A small tracked robot base has a separate side structure on its left and right. This part joins them and carries the user's equipment. Sizes are from its centre, x across and y along.

- Lies on the side structures' flanges, which are flat from x = 77 to 90 mm on each side and lie under it only from y = 58 to 108 mm toward each end. M3 screws pass at x ±81.5, y ±67 and ±96.
- Carries 5 kg, possibly all in the middle, and offers at least 150 x 250 mm for boards and brackets on M3 hardware of unknown spacing.
- Lets four motor leads up from below near y = ±84. Each is a bundle of about 3 x 4 mm and must not chafe.
- Takes a push-in cable tie for each lead, in 3.2 mm holes at (±12, -100) and (±15, 104).
- Fits between tracks 203 mm apart.
- Indoor use; 1,000 a year.

The deck has to be stiff across the gap between its screws and accept equipment nobody has specified. A flat 3 mm sheet of 5052 aluminium does both. With 49 N in the middle of a 163 mm span, a 100 mm strip less its 12 mm hole sees 49 x 163 / 4 / 132 = 15 MPa.

It is laser-cut, so the many openings need no tooling, then deburred and anodised. The outline is 180 x 292 mm; the sides stop where the flanges cease to be flat.

Three 12 mm holes lie on the centre line. Those at y = ±84 each pass two leads with room round them. For unknown equipment there are 3.2 mm holes and slots of the same width: a long one across each end, four crosswise and four slanted at the corners. The slots let M3 screws meet hole spacings that fixed holes would miss.

The part in build123d (millimetres):

```python
"""Deck."""

from build123d import *

PLATE = 3
M3_HOLE = 3.2
FIXING_X = 81.5
FIXING_Y = (67, 96)
DECK_W, DECK_L, DECK_CORNER = 180, 292, 6
LEAD_HOLE_D, LEAD_HOLE_Y = 12, (-84, 0, 84)
SLOT_W, END_SLOT_L, END_SLOT_Y = 3.2, 98, 135
CROSS_SLOT_X, CROSS_SLOT_L, CROSS_SLOT_Y = 47, 34, (67, 96)
CORNER_SLOT_AT, CORNER_SLOT_L, CORNER_SLOT_ANGLE = (69.5, 123.5), 27, 48
CORNER_HOLE_AT = (80.5, 138)
TIE_HOLES = {-1: (12, -100), 1: (15, 104)}  # front and rear
DECK_HOLES = [*TIE_HOLES.values(), (15, 67), (70, 96), (70, 67), (14, 0), (49, 0), *[(x, -67) for x in (12, 31, 49, 59.5, 70)], (30, -121)]


def both_sides(points):
    return [(side * x, y) for x, y in points for side in (-1, 1)]


def deck_sketch():
    with BuildSketch() as deck:
        RectangleRounded(DECK_W, DECK_L, DECK_CORNER)
        with Locations(*[(0, y) for y in LEAD_HOLE_Y]):
            Circle(LEAD_HOLE_D / 2, mode=Mode.SUBTRACT)
        with Locations(*both_sides(DECK_HOLES)):
            Circle(M3_HOLE / 2, mode=Mode.SUBTRACT)
        with Locations(*both_sides([(CROSS_SLOT_X, y) for y in CROSS_SLOT_Y])):
            SlotOverall(CROSS_SLOT_L, SLOT_W, mode=Mode.SUBTRACT)
        for end in (-1, 1):
            with Locations((0, end * END_SLOT_Y)):
                SlotOverall(END_SLOT_L, SLOT_W, mode=Mode.SUBTRACT)
            with Locations(*both_sides([(FIXING_X, end * y) for y in FIXING_Y] + [(CORNER_HOLE_AT[0], end * CORNER_HOLE_AT[1])])):
                Circle(M3_HOLE / 2, mode=Mode.SUBTRACT)
            for side in (-1, 1):
                with Locations((side * CORNER_SLOT_AT[0], end * CORNER_SLOT_AT[1])):
                    SlotOverall(CORNER_SLOT_L, SLOT_W, rotation=-side * end * CORNER_SLOT_ANGLE, mode=Mode.SUBTRACT)
    return deck.sketch


with BuildPart() as deck:
    extrude(deck_sketch(), amount=PLATE)

result = deck.part
```
